This is the fence-side skin of a barn robot that screws feed sideways out to the fence. Measure x from the robot's nose tip and z from the alley. The skin starts at x 315 and reaches from z 40 up to the deck, whose top is at z 405 there and rises 7 degrees forward. Four M6 screws enter the floor's edge at x 370, 518, 766 and 1200, z 49.5. Two M30 distance sensors look out at (420, 320) and (1150, 330). The feed screw turns about (1400, 250) in a trough of 222 mm inner radius. Feed must leave freely below that axis, while the trough's end above it is covered as far as a bearing plate that starts at x 1340. Tabs at x 400, 820 and 1240, welded to its inner face, hang it from the deck. Cows rub along it, and it is hosed. We need 60 a year.

The skin is one flat piece of 3.42 mm S235, about 11 kg, laser-cut, and powder coated once its tabs are welded on. A flat outline needs no tool at 60 a year, and all its openings come from the same cut.

The upper edge follows the deck. The front edge stops at x 1337, 3 mm short of the bearing plate. Below z 250 the outline follows the trough's 222 mm radius, so no sheet stands in the outlet; above z 250 it closes the trough's end. The two corners beside the outlet are rounded to 10 mm, since feed and hands pass them.

The floor screws get 6.6 mm holes and the sensors 30.5 mm holes. Edges are broken before coating, which helps the powder hold where animals rub.

The model, in build123d:

```python
"""Far side plate. Covers the trough's end down to the auger's axis. Under that the feed leaves.
Drawn flat: x runs from the nose tip, y up from the alley, and z from the outer face in toward the robot's middle.
The broken edges are not drawn."""

import math
from build123d import *

FLOOR_T = 19.05
SKIN_T = 3.42
CLEAR = {3: 3.4, 4: 4.5, 5: 5.5, 6: 6.6, 8: 9, 10: 11, 12: 13.5}  # ISO 273, medium
NEAR, FAR = SIDES = (-1, 1)  # the side away from the fence, the fence's side
GROUND = 40
SEAM_X = 315
RIM_Z, RIM_ANGLE = 382, 7  # the lower edge of the hood over the deck: its height at the nose tip, and its rise; the deck's top lies SEAL_H under it
RISE = math.tan(math.radians(RIM_ANGLE))
SEAL_H = 16
SKIN_SCREWS = {NEAR: (370, 518, 766), FAR: (370, 518, 766, 1200)}
FLOOR_END = 1280
SEAT, SEAT_R = 120, 10  # the width of the bearing plate, centred on the auger's axis, and the radius of the corners beside the outlet
AUGER_X = 1400
AUGER_Z = 250
TROUGH_R = 222
SONARS = [(420, 320), (1150, 330)]


def rim_z(x):
    return RIM_Z + x * RISE


def sill_z(x):
    return rim_z(x) - SEAL_H


def holes(d, points):
    with Locations(*points):
        Circle(d / 2, mode=Mode.SUBTRACT)


def outline(*points, mode=Mode.ADD):
    area = sum(a[0] * b[1] - b[0] * a[1] for a, b in zip(points, (*points[1:], points[0])))
    Polygon(*(points if area > 0 else points[::-1]), align=None, mode=mode)


def rounded(sketch, radius, *points):
    fillet([sketch.vertices().sort_by_distance((*p, 0))[0] for p in points], radius)


def skin_sketch(side, front):
    with BuildSketch(mode=Mode.PRIVATE) as skin:
        outline((SEAM_X, GROUND), *front, (SEAM_X, sill_z(SEAM_X)))
        holes(CLEAR[6], [(x, GROUND + FLOOR_T / 2) for x in SKIN_SCREWS[side]])
    return skin.sketch


end = AUGER_X - SEAT / 2 - 3
with BuildPart() as plate:
    with BuildSketch() as side:
        add(skin_sketch(FAR, [(FLOOR_END, GROUND), (FLOOR_END, AUGER_Z), (end, AUGER_Z), (end, sill_z(end))]))
        with BuildSketch(mode=Mode.SUBTRACT), Locations((AUGER_X, AUGER_Z)):
            Circle(TROUGH_R)
            Rectangle(2 * TROUGH_R, TROUGH_R, align=(Align.CENTER, Align.MAX), mode=Mode.INTERSECT)
        rounded(side, SEAT_R, (end, AUGER_Z), (AUGER_X - TROUGH_R, AUGER_Z))
        holes(30.5, SONARS)
    extrude(amount=SKIN_T)

result = plate.part
```
